- Removable cover over an opening in the lid of a robot's electronics box, above a computer that gives off up to 24 W.
- Opening: 64 x 78 mm with 6 mm corners, in a flat 4 mm lid.
- Threads in the lid: M3, at (±36.5, ±43.5) from the opening's centre.
- The next opening's centre is 124 mm away across the short side.
- Thin leads lie loosely over the hatch and mustn't catch on it; a rain shield hangs 38 mm above the lid.
- Should help to shed heat from the air inside.
- Taken off often, with a hexagon key. 20 a year.

Leads slide over this cover, so nothing may stick up: the four M3 screws are countersunk. An M3 head sinks about 1.9 mm, and in 4 mm plate that leaves a good 2 mm under it. The plate is 82 x 96 with 3 mm corners and laps the opening by 9 mm on every side.

Fins would shed heat but catch the leads. Grooves don't. Nine of them, 4 wide, 1.5 deep and 73 long at 8 mm pitch, add about 2,000 mm² to a top face of 7,900, a quarter more, and leave 2.5 mm of metal beneath. What that is worth in degrees is to be measured.

Grooves, countersinks and outline are all milled from above in 6061, which conducts well, and the hatch is then anodised.

The part in CadQuery (millimetres):

```python
"""Stack hatch."""

import cadquery as cq

CLEAR = {2.5: 2.9, 3: 3.4, 4: 4.5, 5: 5.5, 6: 6.6}  # clearance holes
SINK = 2.24  # countersink across, in screw diameters (ISO 10642)
HATCH_W = 82
HATCH_L = 96
HATCH_T, HATCH_LAP, HATCH_CORNER = 4, 9, 3
HATCH_GROOVES, HATCH_GROOVE_PITCH, HATCH_GROOVE_W, HATCH_GROOVE_DEPTH = 9, 8, 4, 1.5
HATCH_BOLTS = [(x * (HATCH_W - HATCH_LAP) / 2, y * (HATCH_L - HATCH_LAP) / 2) for x in (-1, 1) for y in (-1, 1)]


def make_stack_hatch():
    return (
        cq.Workplane("XY")
        .box(HATCH_W, HATCH_L, HATCH_T, centered=(True, True, False))
        .edges("|Z")
        .fillet(HATCH_CORNER)
        .faces(">Z")
        .workplane()
        .rarray(1, HATCH_GROOVE_PITCH, 1, HATCH_GROOVES)
        .slot2D(HATCH_W - HATCH_LAP, HATCH_GROOVE_W)
        .cutBlind(-HATCH_GROOVE_DEPTH)
        .faces(">Z")
        .workplane()
        .pushPoints(HATCH_BOLTS)
        .cskHole(CLEAR[3], SINK * 3, 90)
    )


result = make_stack_hatch()
```
